In a service robot's elbow, the servo sits in the forearm and its horn drives a fork on the upper arm. Design the driven side of this fork. The same piece must also carry the robot's head, where loads are smaller.

Datum: the elbow axis (x), from the arm's middle plane; z points to the shoulder.

- Horn face at x = 22 mm, 20 mm across, with four M3 threads on a 14 mm circle, in line with y and z.
- The upper arm's hub ends at z = 76, with M3 threads for this side at x = 8, y = ±14.5. The opposite leg needs the half at negative x.
- The forearm's ball turns between the legs and reaches x = 21.
- Above z = 13 the arm's cover leaves room out to x = 25.5 and y = ±21; below that it is shaped to rest on this part.
- Torque: 5.9 N m at peak. Sideways, the forearm's weight makes 10 N and 1.9 N m, shared with the other leg 47 mm away.

180 a year.

One bend joins the two mounting faces, so a laser-cut strip of 3 mm 5052-H32 is the simplest part, and this alloy bends without cracking at a 3 mm inner radius.

The leg lies from x = 22 to 25: flat on the horn, 1 mm clear of the ball and, above z = 13, 0.5 mm inside the cover. Elbow torque bends it in its own plane, where it is stiff. At the axis it is 30 mm wide, and 5.9 N m makes about 15 MPa across the screw holes. It widens to 40 mm at z = 58, toward the hub. The lower end is a 15 mm radius about the axis.

The sideways 1.9 N m becomes 40 N of push or pull along each leg, 15.5 mm beside the screws. With half of the 10 N, 75 mm down, this bends the foot with about 20 MPa. The elbow's torque loads the foot far more. Between screws 29 mm apart, 5.9 N m is 203 N, up at one and down at the other, with the same 15.5 mm lever. On half the foot's width less a hole, 16.6 mm, that makes about 127 MPa, so 147 MPa in all. 5052-H32 yields at 160 MPa or more: the foot bears the peak, but with only about 9% to spare. The foot stops at x = 2, leaving a gap to the opposite leg. Its holes are 3.4 mm, and the heads sit inside the fork, 11 mm from the leg.

The part in build123d (millimetres):

```python
"""Horn leg."""

from build123d import *

HORN_HOLES = [(7, 0), (0, 7), (-7, 0), (0, -7)]
HUB_HOLES = [(x, y) for x in (8, -8) for y in (14.5, -14.5)]
IDLER_BEARING = (8, 16, 5)
IDLER_FIT = 0.01
IDLER_SEAT = IDLER_BEARING[1] - IDLER_FIT
ELBOW_FORK_DROP = 76
FORK_T = 3
HORN_LEG_PATH = [(2, ELBOW_FORK_DROP - 1.5), (23.5, ELBOW_FORK_DROP - 1.5), (23.5, -15)]
LEG_EDGE = [(-HORN_LEG_PATH[-1][1], 0), (20, 58)]  # half width and height
CLEAR = {2.5: 2.9, 3: 3.4, 4: 4.5, 5: 5.5, 8: 9}
X = Vector(1, 0, 0)
Z = Vector(0, 0, 1)
CUT = Mode.SUBTRACT
FAR = 500


def rod(d, at, along, length):
    return Solid.make_cylinder(d / 2, length, Plane(origin=at, z_dir=along))


def brick(xs=(-FAR, FAR), ys=(-FAR, FAR), zs=(-FAR, 4 * FAR)):
    return Solid.make_box(*(abs(b - a) for a, b in (xs, ys, zs)), Plane(origin=(min(xs), min(ys), min(zs))))


def prism(corners, plane, start, end):
    return Solid.extrude(plane.offset(start) * Face(Wire.make_polygon(corners)), plane.z_dir * (end - start))


def holes(d, places, z0=-FAR, z1=4 * FAR):
    return [rod(d, (x, y, z0), Z, z1 - z0) for x, y in places]


def folded(path, thickness, width):
    """Sheet bent about Y along a centre line of (x, z) corners, with an inner radius of one thickness."""
    with BuildPart() as part:
        with BuildSketch(Plane.XZ):
            line = [Vector(p) for p in path]
            ways = [(b - a).normalized() for a, b in zip(line, line[1:])]
            lefts = [Z.cross(w) * thickness / 2 for w in ways]
            shifts = [lefts[0], *[a + b for a, b in zip(lefts, lefts[1:])], lefts[-1]]
            make_face(Wire.make_polygon([*[p + s for p, s in zip(line, shifts)], *[p - s for p, s in zip(line, shifts)][::-1]]).edges())
            for p, s, a, b in zip(line[1:], shifts[1:], ways, ways[1:]):
                inward = s * a.cross(b).Z
                fillet(vertices().sort_by_distance(p + inward)[0], thickness)
                fillet(vertices().sort_by_distance(p - inward)[0], 2 * thickness)
        extrude(amount=width / 2, both=True)
    return part.part


def cross_holes(d, places, x0=-FAR, x1=FAR):
    return [rod(d, (x0, y, z), X, x1 - x0) for y, z in places]


def fork_eyes():
    """The horn's holes in the leg at +X. The second cut, a bearing's seat for the opposite leg, meets nothing here."""
    add(cross_holes(CLEAR[3], HORN_HOLES, 0) + cross_holes(IDLER_SEAT, [(0, 0)], x1=0), mode=CUT)


path = HORN_LEG_PATH

(end, _), (half, rise) = LEG_EDGE
with BuildPart() as part:
    add(folded(path, FORK_T, 2 * half))
    add(brick(zs=(-FAR, 0)) - cross_holes(2 * end, [(0, 0)])[0], mode=CUT)
    add([prism([(s * end, 0), (s * 30, 0), (s * 30, rise), (s * half, rise)], Plane.YZ, -50, 50) for s in (1, -1)], mode=CUT)
    fork_eyes()
    add(holes(CLEAR[3], HUB_HOLES, 60) + holes(16, [(0, 0)], 60), mode=CUT)

result = part.part
```
